Between a cart wheel and its outer bearing we need a ring that sets their distance and gives a seal something to run on.

From the wheel's face, the bearing's inner ring starts at 52 mm. The axle there is 100 mm, but a 12 mm fillet leads up to the wheel's 110 mm seat: it's still 104.5 across at the wheel's face and fades out 7 mm further on. The wheel's bore is chamfered to 114. The seal is a 120 × 150 × 12 radial lip seal, sitting from 33 to 45 mm out, and it's pushed on over the ring from the bearing side.

A shaft nut clamps the stack. Side force on the wheel's flange, up to 22 kN, pushes the wheel away from the ring. It turns at 13 rpm in grease, with floor dust outside. 120 a year.

The ring must be square, hard-wearing and smooth outside. It's turned from thick-walled C45 tube, which saves boring out solid bar, faced to 52 mm, and its 120 mm seal track is induction-hardened, then ground. Grinding alone would make the track smooth but not hard-wearing: C45 tube has only about 200 HB, and dust under the seal's lip would wear a groove in it. So the track is hardened to at least 55 HRC, which C45 reaches, from 30 to 48 mm out, with at least 0.5 mm of hard depth left after grinding. The heat can warp the ring, so its bore and both faces, which stay soft, are finished after hardening.

The bore is 100.1 mm, so it slides over the journal. At the wheel end it opens as a cone to 106.1 mm over 8 mm of length. That clears the axle's fillet by about 0.8 mm in radius at the wheel's face and runs past the point where it fades out. Without the cone the ring would ride on the fillet and not seat.

Contact with the wheel is the ring from 114 to 120 mm, about 1,100 mm². The side force pushes the wheel away from it, so this face carries only the nut's clamping.

At the bearing end the outside tapers by 1 mm in radius over the last 3 mm, so the seal's lip isn't cut when it goes on.

The part in CadQuery (millimetres):

```python
"""Spacer. Between wheel and outer bearing; the seal runs on it, and its bore is relieved for the axle's fillet."""

import cadquery as cq

box_offset = 140                            # middle of a wheel to each of its bearings
wheel_w = 130
collar_d = 120
wheel_bearing = (100, 180, 46)              # 22220: bore, outside, width
bearing_in = box_offset - wheel_bearing[2] / 2

spacer_l, spacer_bore, spacer_relief = bearing_in - wheel_w / 2, wheel_bearing[0] + 0.1, (3, 8)

# The seal track, from z = 30 to 48, is induction-hardened to at least 55 HRC, then ground; 0.5 of hard depth stays
r, bore = collar_d / 2, spacer_bore / 2
result = (
    cq.Workplane("XZ")
    .polyline([
        (bore, spacer_relief[1]),
        (bore + spacer_relief[0], 0),
        (r, 0),
        (r, spacer_l - 3),
        (r - 1, spacer_l),
        (bore + 1, spacer_l),
        (bore, spacer_l - 1),
    ])
    .close()
    .revolve(360, (0, 0, 0), (0, 1, 0))
)
```
